Requirement: keep a hub motor's fixed axle from turning or sliding in its carrier, on a delivery robot that is made 1,000 times a year with two such motors.
- Datum: the axle's centre; x along the axle, y across it, mm.
- The axle, 16 in diameter, lies in a reamed bore of an aluminium carrier that is 40 wide. Along these 40 mm it has a flat, 6.5 below centre and 9.3 wide.
- The carrier's underside lies 6 below centre, so the flat stands 0.5 proud. It is level from y = −50 to 26.
- It has four M6 threads, 12 deep, at (±12, ±15).
- The motor's reaction on the axle peaks at 20 N m, in both directions.
- The part must come off from below for motor changes.
- Dry indoor use.

A plain bar across the flat is enough: the screws press it on the axle, and the 0.5 mm gap to the carrier makes sure that all their force goes there. It is sawn from bright flat bar, S235, 40 x 10, to a length of 48 mm, drilled with four 6.6 mm holes and zinc-plated. The bar's own faces serve as they are.

Drawn to 4 N m, each M6 screw pulls with about 4 / (0.2 x 0.006) = 3.3 kN, so 13.3 kN in all. To turn, the axle would have to lift the bar over the flat's edge, 4.6 mm off centre. That takes 61 N m, three times the motor's peak.

The thickness follows from bending over the axle. Half the force at 15 mm, less the flat's own spread, gives 85 N m; on a section of 40 x 10 that is about 127 MPa, roughly half the yield. The length leaves 9 mm from the screws' centres to the ends and stays within the level part of the underside.

CAD program (CadQuery, mm):

```python
"""Axle clamp. Its underside lies on z = 0, 16.5 below the axle's centre; x runs along the axle.
Its top bears on the axle's flat, 0.5 clear of the carrier (the bogie); its screws are drawn to 4 N m."""

import cadquery as cq

BOGIE_W = 40
CLAMP_SCREWS = (24, 30)
CLAMP_T = 10
CLAMP_L = 48
CLEAR = {3: 3.4, 4: 4.5, 5: 5.5, 6: 6.6, 8: 9}  # clearance holes

clamp = (
    cq.Workplane("XY")
    .box(BOGIE_W, CLAMP_L, CLAMP_T, centered=(True, True, False))
    .faces(">Z")
    .workplane()
    .rarray(*CLAMP_SCREWS, 2, 2)
    .hole(CLEAR[6])
)

result = clamp
```
